Each end of a film sealer's 1.2 mm nichrome wire needs a terminal that grips it and feeds it 36 A in pulses of up to 1.5 s, in which the wire heats by up to 450 K. The terminal slides in a 10 mm bore through an insulating block; measured from the block's face towards the wire, the wire lies on the bore's axis from -2 to +9 mm, where it bends away, and a ring lug 0.8 mm thick bears on the terminal's rear end at -14 mm. A steel rod clamps the lug with an M5 stud 8 mm long, and a spring on that rod pulls with up to 25 N and draws the terminal up to 5 mm into the block as the wire grows; two terminals a machine make 600 a year.

The terminal must carry current, hold the wire and still slide. It is turned from copper bar, 9.9 mm in diameter for the 10 mm bore and 22 mm long. Its weakest section, at the cross hole, is about 77 - 30 = 47 mm², so 36 A is only 0.8 A/mm² and the terminal adds little heat of its own.

The wire enters a 2 mm bore and is pinched between two M3 set screws from opposite sides, which keep it near the axis. The cross hole is 4 mm in front of the block, where a key reaches it. When the terminal slides back 5 mm the screws enter the bore, so they must not stand out: two 4 mm screws and the wire take 9.2 mm of the 9.9.

The rear is tapped M5 in a hole 12 mm deep. The stud reaches in 7.2 mm, so it clamps the lug before it can touch the bottom.

The part in build123d (millimetres):

```python
"""Copper core. Two set screws pinch the wire between them."""

import math
from build123d import *

X = Vector(1, 0, 0)
Y = Vector(0, 1, 0)
WIRE_HOLE = 2
CORE_D = 10
CORE_NOSE = 8
CORE_TAIL = 14
CORE_SET = 4
CORE_SOCKET = 12


def outline(*corners):
    """A closed outline through corners (u, v), or (u, v, radius) where it is rounded."""
    points = [Vector(*corner[:2]) for corner in corners]
    edges, ends = [], []
    for k, corner in enumerate(corners):
        here, radius = points[k], sum(corner[2:])
        back, on = (points[k - 1] - here).normalized(), (points[(k + 1) % len(points)] - here).normalized()
        half = math.radians(back.get_angle(on)) / 2
        ends.append([here + way * radius / math.tan(half) for way in (back, on)])
        if radius:
            crown = here + (back + on).normalized() * radius * (1 / math.sin(half) - 1)
            edges.append(Edge.make_three_point_arc(ends[k][0], crown, ends[k][1]))
    edges += [Edge.make_line(a[1], b[0]) for a, b in zip(ends, ends[1:] + ends[:1]) if (b[0] - a[1]).length > 1e-6]
    face = Face(Wire(edges))
    return face if face.normal_at().Z > 0 else -face


def prism(sketch, axis, start, end, mode=Mode.ADD):
    plane = Plane.YZ if axis == X else Plane.XZ if axis == Y else Plane.XY
    low, high = sorted((start, end))
    add(extrude(Pos(axis * low) * plane.location * sketch, high - low, dir=axis, mode=Mode.PRIVATE), mode=mode)


def rounds(d, axis, start, end, centres=((0, 0),), mode=Mode.ADD):
    with BuildSketch() as circles:
        with Locations(*centres):
            Circle(d / 2)
    prism(circles.sketch, axis, start, end, mode)


def holes(d, axis, start, end, centres=((0, 0),)):
    rounds(d, axis, start, end, centres, Mode.SUBTRACT)


def revolved(*corners, mode=Mode.ADD):
    """A half section of corners (radius, z), turned about Z."""
    add(revolve(Plane.XZ * outline(*corners), Axis.Z, mode=Mode.PRIVATE), mode=mode)


def turned(start, *steps, bore=0, lead=0, mouth=0):
    """A stepped round along Z from start; each step is (diameter, the z at which it ends). lead chamfers both ends, and mouth the bore's."""
    profile, z, r = [], start, bore / 2
    for d, end in steps:
        profile += [(d / 2, z), (d / 2, end)]
        z = end
    if lead:
        first, last = profile[0][0], profile[-1][0]
        profile = [(first - lead, start), (first, start + lead), *profile[1:-1], (last, z - lead), (last - lead, z)]
    revolved(*profile, *([(r + mouth, z), (r, z - mouth), (r, start + mouth), (r + mouth, start)] if mouth else [(r, z), (r, start)]))


def tapped_end(d, face, floor):
    """A blind tapped hole along Z with a countersunk mouth."""
    way = math.copysign(0.3, floor - face)
    revolved((0, face), (d / 2 + 0.3, face), (d / 2, face + way), (d / 2, floor), (0, floor), mode=Mode.SUBTRACT)


with BuildPart() as p:
    turned(-CORE_TAIL, (CORE_D - 0.1, CORE_NOSE), bore=WIRE_HOLE, lead=0.5)
    tapped_end(5, -CORE_TAIL, CORE_SOCKET - CORE_TAIL)
    holes(3, X, -CORE_D, CORE_D, [(0, CORE_SET)])

result = p.part
```
